A steam vent on top of the oven has a flap on a long 8 mm rod. The rod's front end runs in the header; we need the bearing at the vent end.

Use the rod's axis as datum. It lies level, 42 mm to one side of the vent's centre and 4 mm below the vent's top edge. The vent is an upright 60 mm stainless tube. The flap is fixed to the rod and has a 4 mm wide slot where this part may stand up through it. Rod and flap turn by 120°.

The roof is 42 mm below the axis. Load is just the weight of rod and flap, a few newtons, but steam and heat rule out grease. 400 a year.

The vent's wall is 42 - 30 = 12 mm from the rod's axis, so a small flat bracket can bridge the gap. I cut it by laser from 3 mm 304, which welds to the stainless vent and needs no grease to survive steam. It is tumbled to take off the burrs.

At 3 mm thick it has 0.5 mm on each side in the flap's slot. The eye is 8.4 mm, loose enough for a long rod that is also guided at its far end. An 18 mm round head leaves 4.8 mm of metal round it.

The edge toward the vent is straight and runs 24 mm down from the rod's level, which gives a long weld on the tube. It stops 18 mm above the roof. The underside slopes from the head to the foot of this edge.

CAD program (FreeCAD, mm):

```python
"""Damper lug."""

import FreeCAD as App
import Part
from FreeCAD import Vector

HEAVY = 3
VENT_D = 60
ROD_D = 8
ROD_EYE = 8.4
ROD_OFF = 42

wall, r = VENT_D / 2 - ROD_OFF, ROD_D + 1

x = -HEAVY / 2
sides = Part.makePolygon([
    Vector(x, -r, 0),
    Vector(x, wall, 0),
    Vector(x, wall, -24),
    Vector(x, wall + 4, -24),
    Vector(x, r, -r),
    Vector(x, r, 0),
])
boss = Part.Arc(Vector(x, r, 0), Vector(x, 0, r), Vector(x, -r, 0)).toShape()
outline = Part.Wire(sides.Edges + [boss])
plate = Part.Face(outline).extrude(Vector(HEAVY, 0, 0))
eye = Part.makeCylinder(ROD_EYE / 2, 2 * HEAVY, Vector(-HEAVY, 0, 0), Vector(1, 0, 0))

result = plate.cut(eye)
Part.show(result)
```
